A robotic desk lamp needs at least 2 kg low in its base, leaning to the front (-y), against an arm that pulls with 2.8 N m. It must fit a 190 mm circle, under a spindle ending 18 mm above its underside. From the underside's centre, in mm, the arm's axis is at (0, 32); round it stand four M4 pillars at radius 30 (45°, 135°, 225°, 315°) and two 4 mm locating dowels at radius 32 (115°, 295°).

A 38 x 20 servo has its output at (40, 32), tail toward +x, bottom at height 2 and M2 threads at x 54 and 64, y 25 and 39. Three cables pass from (-42, 32) to below the spindle. M2.5 screws come at (±46, -66), (±46, -20), (12, -66), (-46, -43), (12, -43), (±31, -77.5), (-16.4, 86.4), (-66.6, 57.4), (-42, 40), (±84.5, 0) and (0, ±84.5). Yearly need: 1,000.

Weight at low cost means steel plate, and a flat outline with many openings suits the laser. A disc 185 mm across and 12 mm thick holds about 290 cm³ after its cuts, or 2.3 kg. The cable slot, 48 x 20 mm, goes right through under the spindle. A curved window, 16 mm wide, takes weight out of the rear and so moves the balance forward.

The servo's pocket is milled 10 mm deep, which leaves the 2 mm floor that sets its height. The pocket's corners have at least 4 mm radius for the cutter, and it is 1 mm longer than the case at the tail. The M2 and M4 screws come from below, countersunk flush. The window starts at 47°, which leaves a wall of 2.6 mm between it and the pocket. From 41° it would take out about 10 g more, but its end would break 2.8 mm into the pocket and take nearly half the seat of the M2 screw at (54, 39). The sixteen M2.5 holes are tapped right through, and the dowel holes are 0.02 mm under size for a press fit. Two 8.5 mm holes hold the plate on the mill. Zinc plating keeps off rust.

The part in CadQuery (millimetres):

```python
"""Ballast. With boards, speaker and turret servo on it, it comes out downward when its four screws are undone."""

import math
import cadquery as cq

TURRET_Y = 32
CLEARANCE = {2: 2.4, 2.5: 2.9, 3: 3.4, 4: 4.5}
SINK = {2: 4.5, 2.5: 5.6, 3: 6.7, 4: 9}  # heads to ISO 10642
FIT = 0.05  # play of the servo in its pocket, on each side
PIN_PRESS = 0.02
BOTTOM_SCREW_R = 84.5
BALLAST_R, BALLAST_T, BALLAST_FLOOR = 92.5, 12, 2
BALLAST_WINDOW = (72, 63, 16, 16)  # radius, middle, swing and width; it shifts the weight forward, against the turret's offset, and ends clear of the servo's pocket
HARNESS_WAY = (-12, 48, 20)  # middle, length and width of the ballast's cable slot
CLIP_X = -42
CLIP_REACH = 8
FIXTURE_D, FIXTURE_AT = 8.5, [(-64, -40), (64, -40)]  # hold the ballast on the mill
SPEAKER_ANGLE = 120
SPEAKER_R = 83
SPEAKER_EARS = 58
PILLAR_R = 30
DOWEL = (4, 40)
DOWEL_R = 32
DOWEL_ANGLES = (115, 295)
MODULE = 1
TEETH = 40
PINION_AT = (MODULE * TEETH, TURRET_Y)
LARGE = dict(half=10, tail=28, screws=(14, 7))
TAIL_SCREW_X = 24
MAIN_AT = (0, -43)
COMPUTER_AT = (-17, -11.5)
COMPUTER_HOLES = [(COMPUTER_AT[0] + x, COMPUTER_AT[1] + y) for x in (-29, 29) for y in (-11.5, 11.5)]
MAIN_HOLES = [(46, -23), (46, 23), (-46, 23)]
KEYS_AT = (0, -67)
KEYS_HOLES = [(-31, -10.5), (31, -10.5)]


def polar(r, angles, about=(0, 0)):
    return [(about[0] + r * math.cos(math.radians(a)), about[1] + r * math.sin(math.radians(a))) for a in angles]


def moved_by(points, by):
    return [(x + by[0], y + by[1]) for x, y in points]


def arc_slot(radius, middle, swing, width, depth):
    start, end = middle - swing, middle + swing
    outer = polar(radius + width / 2, (start, middle, end))
    inner = polar(radius - width / 2, (start, middle, end))
    first, last = polar(radius, (start, end))
    start_tip = polar(width / 2, [start - 90], first)[0]
    end_tip = polar(width / 2, [end + 90], last)[0]
    return (
        cq.Workplane("XY")
        .moveTo(*outer[0])
        .threePointArc(outer[1], outer[2])
        .threePointArc(end_tip, inner[2])
        .threePointArc(inner[1], inner[0])
        .threePointArc(start_tip, outer[0])
        .close()
        .extrude(depth)
    )


def countersunk(d, depth):
    """A countersunk clearance hole, up from z = 0."""
    r, head = CLEARANCE[d] / 2, SINK[d] / 2
    return (
        cq.Workplane("XZ")
        .polyline([(0, 0), (head, 0), (r, head - r), (r, depth), (0, depth)])
        .close()
        .revolve(360, (0, 0, 0), (0, 1, 0))
        .val()
    )


PILLARS = polar(PILLAR_R, range(45, 360, 90))
DOWELS = polar(DOWEL_R, DOWEL_ANGLES)
BOTTOM_SCREWS = polar(BOTTOM_SCREW_R, range(0, 360, 90))
SPEAKER_AT = polar(SPEAKER_R, [SPEAKER_ANGLE])[0]
SPEAKER_SCREWS = polar(SPEAKER_EARS / 2, (SPEAKER_ANGLE - 90, SPEAKER_ANGLE + 90), SPEAKER_AT)
MAIN_POSTS = moved_by(MAIN_HOLES + COMPUTER_HOLES, MAIN_AT)
KEYS_POSTS = moved_by(KEYS_HOLES, KEYS_AT)
PINION_SERVO_SCREWS = moved_by([(x, y * LARGE["screws"][1]) for x in (LARGE["screws"][0], TAIL_SCREW_X) for y in (-1, 1)], PINION_AT)
ON_TURRET_AXIS = (0, TURRET_Y)
CLIP_SCREW = (CLIP_X, TURRET_Y + CLIP_REACH)
BALLAST_SCREWS, BALLAST_DOWELS = moved_by(PILLARS, ON_TURRET_AXIS), moved_by(DOWELS, ON_TURRET_AXIS)
BALLAST_TAPS = MAIN_POSTS + KEYS_POSTS + SPEAKER_SCREWS + BOTTOM_SCREWS + [CLIP_SCREW]


def ballast_blank():
    return (
        cq.Workplane("XY")
        .circle(BALLAST_R)
        .extrude(BALLAST_T)
        .pushPoints([(HARNESS_WAY[0], TURRET_Y)])
        .slot2D(*HARNESS_WAY[1:])
        .cutBlind(BALLAST_T)
        .cut(arc_slot(*BALLAST_WINDOW, BALLAST_T))
        .pushPoints(FIXTURE_AT)
        .circle(FIXTURE_D / 2)
        .cutBlind(BALLAST_T)
    )


def ballast_pocket():
    half, tail, corner = LARGE["half"] + FIT, LARGE["tail"] + 1 + FIT, 4
    return (
        cq.Workplane("XY", origin=(*PINION_AT, BALLAST_FLOOR))
        .moveTo(0, -half)
        .lineTo(tail - corner, -half)
        .tangentArcPoint((corner, corner))
        .lineTo(tail, half - corner)
        .tangentArcPoint((-corner, corner))
        .lineTo(0, half)
        .threePointArc((-half, 0), (0, -half))
        .close()
        .extrude(BALLAST_T)
    )


pillar_hole = countersunk(4, BALLAST_T)
servo_hole = countersunk(2, BALLAST_FLOOR)

plate = (
    ballast_blank()
    .cut(ballast_pocket())
    .pushPoints(BALLAST_TAPS)
    .circle(2.5 / 2)
    .cutBlind(BALLAST_T)
    .pushPoints(BALLAST_DOWELS)
    .circle((DOWEL[0] - PIN_PRESS) / 2)
    .cutBlind(BALLAST_T)
    .pushPoints(BALLAST_SCREWS)
    .cutEach(lambda loc: pillar_hole.moved(loc))
    .pushPoints(PINION_SERVO_SCREWS)
    .cutEach(lambda loc: servo_hole.moved(loc))
)

result = plate
```
